An orchard robot's control cabinet needs a panel that holds its electronics and can be wired on the bench, then fitted as one. Five are needed a year.

Datum: the lower left cabinet post, seen from the posts' side; x right, y up.
- Four posts, tapped M6: (0, 0), (400, 0), (0, 172), (400, 172).
- Six units with 4 mm thick tabs, each held by two M4 screws at y = 3 and 151; x = -44, 143, 220, 304, 368, 432. Together they weigh 5.2 kg.
- Circuit board on 10 mm spacers, M3 screws at (-12, 49), (108, 49), (-12, 105), (108, 105) and (48, 53).
- A stick-on cable mount, 24 square, at (21, 207).
- Cabinet inside: x -95 to 497, y up to 243. The panel goes in from the front, between four bosses for the lid's screws, 24 across, at x = -84 and 486, y = -28 and 217. Cable glands need everything below y = -45.
- Jolts from rough ground. Units must come off from the front, with the panel in place.

Units that come off from the front rule out loose nuts behind, so the screws thread into the plate itself. That sets the thickness: 6 mm of 5052 gives an M4 screw one and a half diameters of thread. Bending hardly matters with 5.2 kg on four posts.

The plate is a flat laser-cut blank, 538 by 240 with 5 mm corners. It runs from x = -68 to 470, just past the outer units and 4 mm clear of the lid's bosses at each end, and from y = -16 to 224. The lower edge stays well above the glands, and the upper one leaves a strip over the units for the cable mount and the wiring.

Twelve M4 and five M3 holes are tapped after cutting. The four fixing holes are 6.6, which gives the M6 screws some play to find moulded posts.

The model, in CadQuery:

```python
"""Mounting plate, upright in the robot's axes.

The brief's datum lies at y = 354, z = 758; its x runs along y here, and its y along z. The posts are on the +x side.
"""

import cadquery as cq

BOTH = (-1, 1)


def corners(wide, long, at=(0, 0)):
    """The places of a rectangular bolt pattern."""
    return [(at[0] + i * wide / 2, at[1] + j * long / 2) for i in BOTH for j in BOTH]


CLEAR = {3: 3.4, 4: 4.5, 5: 5.5, 6: 6.6, 8: 9, 10: 11, 12: 13}
MID_FLOOR = 600
PANEL_X = -183
PANEL_Y = (286, 824)
PANEL_Z = (742, 982)
UNIT_Z = 835
UNIT_HIGH = 110
PANEL_T = 6
PANEL_SCREWS = [(y, z) for y in (354, 754) for z in (158, 330)]  # y, and height over MID_FLOOR
UNITS = [("Converter", 310), ("Safety relay", 497), ("Power unit", 574), ("Motor controller", 658), ("Wheel controller", 722), ("Motor controller", 786)]
UNIT_SCREWS = [(0, s * (UNIT_HIGH / 2 + 19)) for s in BOTH]
BOARD_Y = 402
BOARD_SIZE = (130, 90)
BOARD_SCREWS = corners(BOARD_SIZE[0] - 10, BOARD_SIZE[1] - 34) + [(0, -24)]

result = (
    cq.Workplane("YZ", origin=(PANEL_X + PANEL_T, 0, 0))
    .moveTo(sum(PANEL_Y) / 2, sum(PANEL_Z) / 2)
    .rect(PANEL_Y[1] - PANEL_Y[0], PANEL_Z[1] - PANEL_Z[0])
    .extrude(-PANEL_T)
    .edges("|X")
    .fillet(5)
    .pushPoints([(y, MID_FLOOR + z) for y, z in PANEL_SCREWS])
    .hole(CLEAR[6])
    .pushPoints([(BOARD_Y + y, UNIT_Z + z) for y, z in BOARD_SCREWS])
    .hole(3)
    .pushPoints([(unit_y + y, UNIT_Z + z) for name, unit_y in UNITS for y, z in UNIT_SCREWS])
    .hole(4)
)
```
